The base closes the underside of a wheeled laboratory steam steriliser and ties its frame to its castors. Positions are (x, y) from the chamber's axis, with y to the rear, and heights are from the floor.

- Four castors, M12 stems, meet its underside at height 100, at (±280, −245) and (±280, 415).
- On its floor stand 25 mm square posts at (±301.5, −282) and (±301.5, 455.5), and two 25 mm rails along x = ±240.
- The machine weighs 225 kg loaded; 6 mm pads on the floor lead each castor's load into the rails.
- A 15 mm steam pipe passes down at (−215.5, 292).
- At the rear, y = 474: two 27 mm drain fittings at x = 0 and 168.7, height 128; their plate's M4 screws at x = −32 and 201; an M25 cable gland at x = −200, height 165.
- In front, y = −300.6: M4 screws at x = ±203, height 125.
- Side panels start at height 137, the rear panel at 205.
- Wet floors; 300 a year.

The base has to join castors, posts and rails and offer upright faces front and rear, so I make it one tray of 3 mm S235, laser cut and bent. The posts, rails and castor pads are welded to it first, and only then is it powder coated against the wet floor, since welding would burn the coat off. All bends share a 3 mm inside radius.

The front and side flanges rise to 135 mm, 2 mm under the panels. The rear one goes up to 203 mm because the gland sits at 165 mm and needs a face round it. The corners stay open, so no flange runs into its neighbour on the press brake.

Castor holes are 13 mm for the M12 stems. The steam pipe gets a 22 mm hole, 3.5 mm clear all round. One window, 202 × 29 mm, lets both 27 mm drain fittings through from behind with 1 mm above and below.

The four M4 positions have 5.4 mm holes for self-clinching nuts, since 3 mm of sheet gives an M4 thread little depth and nobody can hold a loose nut inside the closed cabinet.

CAD program (CadQuery, mm):

```python
"""Base."""

from math import cos, radians, sqrt
import cadquery as cq

FRONT = -305
REAR = 475
PANEL_T = 1.2
PANEL_FRONT = FRONT + 2 + PANEL_T  # inner face
BASE_W, BASE_Z, BASE_T, BASE_RIM = 640, 100, 3, 135
BASE_BACK = 203  # top of the rear flange
TUBE = 25
POST_X = 301.5
POST_OUT = POST_X + TUBE / 2
BASE_FRONT, BASE_REAR = PANEL_FRONT + PANEL_T, REAR - 1
CLINCH_HOLE = 5.4  # for self-clinching M4 nuts
KICK_SCREW_X = 203
KICK_SCREW_Z = 125
CASTOR_X, CASTOR_Y = 280, (-245, 415)
STEM_HOLE = 13
BORE = 454
R_IN = BORE / 2
SHELL_LOW = 260
CROWN_R, KNUCKLE_R, SKIRT_H, FLAT_R = BORE, 46, 8, 25  # torispherical bottom to EN 13445-3
DISH_H = sqrt((CROWN_R - KNUCKLE_R) ** 2 - (R_IN - KNUCKLE_R) ** 2)
BOTTOM_Z = SHELL_LOW - SKIRT_H - (sqrt(CROWN_R**2 - FLAT_R**2) - DISH_H)
PORT_R = 257
DRAIN_BOSS_H = 18
TAPER_GAP = 2  # R1/2 fittings seal in the thread, so they can be turned to their pipes; they stand so far off the boss
PORT_ANGLES = {"relief": 138, "vent": 54}
RISER_OUT, RELIEF_Y = 31, 292  # the elbow that stands the safety valve upright, and where its pipe drops
VALVE_OUT = 28
DRAIN_TOP = BOTTOM_Z - DRAIN_BOSS_H
ELBOW_DROP = 16
DRAIN_Z = DRAIN_TOP - TAPER_GAP - ELBOW_DROP
DRAIN_WINDOW, DRAIN_SCREW = 29, 32  # height of the opening behind the drain plate; its screws, beyond the two necks
GLAND_AT = (-200, 165)
SIDES = (-1, 1)


def port_x(name, out):
    """X of a point that stands out from the shoulder of the fitting in a boss."""
    return (PORT_R + TAPER_GAP + out) * cos(radians(PORT_ANGLES[name]))


CASTORS = [(s * CASTOR_X, y) for y in CASTOR_Y for s in SIDES]
RELIEF_MOUTH = (port_x("relief", RISER_OUT), RELIEF_Y)
TAIL_X = port_x("vent", VALVE_OUT)


def folded(plane, left, right, left_rim, right_rim, start, end):
    """Sheet with both edges turned up, bent to an inside radius of one thickness, from start to end along the plane's normal."""
    t, z = BASE_T, BASE_Z
    return (
        cq.Workplane(plane)
        .workplane(offset=start)
        .moveTo(left, left_rim)
        .lineTo(left, z + 2 * t)
        .tangentArcPoint((left + 2 * t, z), relative=False)
        .lineTo(right - 2 * t, z)
        .tangentArcPoint((right, z + 2 * t), relative=False)
        .lineTo(right, right_rim)
        .lineTo(right - t, right_rim)
        .lineTo(right - t, z + 2 * t)
        .tangentArcPoint((right - 2 * t, z + t), relative=False)
        .lineTo(left + 2 * t, z + t)
        .tangentArcPoint((left + t, z + 2 * t), relative=False)
        .lineTo(left + t, left_rim)
        .close()
        .extrude(end - start)
    )


base = folded(
    "XZ", -BASE_W / 2, BASE_W / 2, BASE_RIM, BASE_RIM, 2 * BASE_T - BASE_REAR, -BASE_FRONT - 2 * BASE_T
).union(folded("YZ", BASE_FRONT, BASE_REAR, BASE_RIM, BASE_BACK, -POST_OUT, POST_OUT))

floor = cq.Workplane("XY", origin=(0, 0, BASE_Z))
base = base.cut(floor.pushPoints(CASTORS).circle(STEM_HOLE / 2).extrude(BASE_T))
base = base.cut(floor.pushPoints([RELIEF_MOUTH]).circle(22 / 2).extrude(BASE_T))

front = cq.Workplane("XZ", origin=(0, BASE_FRONT, 0))
kick_screws = [(s * KICK_SCREW_X, KICK_SCREW_Z) for s in SIDES]
base = base.cut(front.pushPoints(kick_screws).circle(CLINCH_HOLE / 2).extrude(-BASE_T))

rear = cq.Workplane("XZ", origin=(0, BASE_REAR, 0))
drain_screws = [(TAIL_X / 2 + s * (TAIL_X / 2 + DRAIN_SCREW), DRAIN_Z) for s in SIDES]
base = base.cut(rear.pushPoints(drain_screws).circle(CLINCH_HOLE / 2).extrude(BASE_T))
base = base.cut(rear.pushPoints([GLAND_AT]).circle(25.2 / 2).extrude(BASE_T))
base = base.cut(
    rear.center(TAIL_X / 2, DRAIN_Z)
    .rect(TAIL_X + DRAIN_WINDOW + 4, DRAIN_WINDOW)
    .extrude(BASE_T)
    .edges("|Y")
    .fillet(3)
)

result = base
```
